Inspectors and service staff read a robot arm's type, serial number and supply data from this part, which has to stay legible and in place through years of steam and daily wiping. It goes on the back of a painted aluminium column, 92 mm in diameter, whose 4 mm wall must not be pierced; measured up from the arm's mounting face, a plug hood ends at 47 mm and a trim band begins at 114 mm. The text needs a field 38 mm wide and 26 mm high, and the yearly number is 1,500.

A glued label lifts at its edges when it is steamed and wiped, so I choose metal held by rivets. Aluminium sheet of 0.5 mm is cut flat and rolled to the column's 46 mm radius, so it lies close all round.

It spans 72°, which is 46 × 1.257 = 58 mm along the curve, and is 30 mm high. Its lower edge sits at 48.5 mm, 1.5 mm above the hood, which therefore hides none of it.

Four 1.8 mm holes near the corners take 1.5 mm drive rivets. A rivet 3 mm long goes 2.5 mm into the 4 mm wall and does not pierce it. Between the rivet heads 42 mm stays free for text. Ink on bare aluminium would wear off under daily wiping, so a laser engraves type, serial number and supply data 0.1 mm deep in the flat sheet before it is rolled. That leaves 0.4 mm of metal under the letters. The text fills the 38 × 26 mm field in the middle of the plate; since each arm has its own serial number, it comes from the arm's order data and is left out of the model.

The model, in FreeCAD:

```python
"""Rating plate."""

import math

import FreeCAD as App
import Part
from FreeCAD import Vector

RATING_Z, RATING_H, RATING_T, RATING_ARC = 48.5, 30, 0.5, 72
RIVET_ARC = 56
RIVET_INSET = 4
RIVET_HOLE = 1.8

R1 = 46


def rating_plate_holes():
    holes = []
    for side in (-1, 1):
        a = math.radians(180 + side * RIVET_ARC / 2)
        out = Vector(math.cos(a), math.sin(a), 0)
        for z in (RATING_Z + RIVET_INSET, RATING_Z + RATING_H - RIVET_INSET):
            start = out * (R1 - 0.5) + Vector(0, 0, z)
            holes.append(Part.makeCylinder(RIVET_HOLE / 2, RATING_T + 1, start, out))
    return holes


# The text is left out: each arm's own is engraved 0.1 deep in the flat sheet, in a field of 38 x 26 midway between the rivets
profile = Part.Face(Part.makePolygon([
    Vector(R1, 0, RATING_Z),
    Vector(R1 + RATING_T, 0, RATING_Z),
    Vector(R1 + RATING_T, 0, RATING_Z + RATING_H),
    Vector(R1, 0, RATING_Z + RATING_H),
    Vector(R1, 0, RATING_Z),
]))
profile.rotate(Vector(0, 0, 0), Vector(0, 0, 1), 180 - RATING_ARC / 2)
plate = profile.revolve(Vector(0, 0, 0), Vector(0, 0, 1), RATING_ARC)
plate = plate.cut(rating_plate_holes())

result = plate
Part.show(result)
```
